Each wheel drive of a small robot has a thin slotted disc that a light sensor reads. The disc sits loose on a turned adapter, and something must hold it against its shoulder.

Along the axle, from that shoulder:
- the disc takes 0 to 0.5 mm;
- the adapter is 8 mm in diameter up to 3 mm, and 6 mm beyond;
- the face of a shaft coupling, with a 7 mm mouth and 24 mm outside, stands at 3.75 mm and is pushed up by hand before it is clamped.

The disc's slots begin at 11 mm radius and must stay open, and the sensor reaches in to 11.5 mm radius. Disc, adapter and coupling turn together at 55 rpm; the disc is driven by a flat on the adapter, so no torque passes here. The disc is 0.5 mm stainless and must not be bent. Four a year.

The job is to fill 3.25 mm between disc and coupling. A plain ring does that, and it also sets the coupling's place: the fitter pushes the coupling against it and tightens the clamp.

I drill and part it from acetal rod. Acetal gives a little under the push, so the thin disc is held flat without being marked.

The bore is 8.1 mm. It slides on the 8 mm seat and is centred by the 2.5 mm of seat that the disc leaves free. Outside it is 14 mm, which bears on the coupling well beyond its 7 mm mouth and stays 4 mm inside the disc's slots. It has no flat or key, because the adapter drives the disc.

CAD program (FreeCAD, mm):

```python
"""Disc collar: z = 0 lies against the disc, 0.5 mm from the adapter's shoulder, and z runs toward the coupling."""

import FreeCAD as App
import Part
from FreeCAD import Vector

HORN_Y = 65.5
HORN_T = 4.5
ADAPTER_Y = HORN_Y + HORN_T
SHOULDER_H = 6.25
DISC_SEAT = 8
DISC_T = 0.5
DISC_Y = ADAPTER_Y + SHOULDER_H
COUPLING_Y = 80
COLLAR_D, COLLAR_T, COLLAR_BORE = 14, COUPLING_Y - DISC_Y - DISC_T, DISC_SEAT + 0.1  # the coupling is set against it and holds the disc
bore = COLLAR_BORE
outside = COLLAR_D
height = COLLAR_T

part = Part.makeCylinder(outside / 2, height)
part = part.cut(Part.makeCylinder(bore / 2, height + 2, Vector(0, 0, -1)))

result = part
Part.show(result)
```
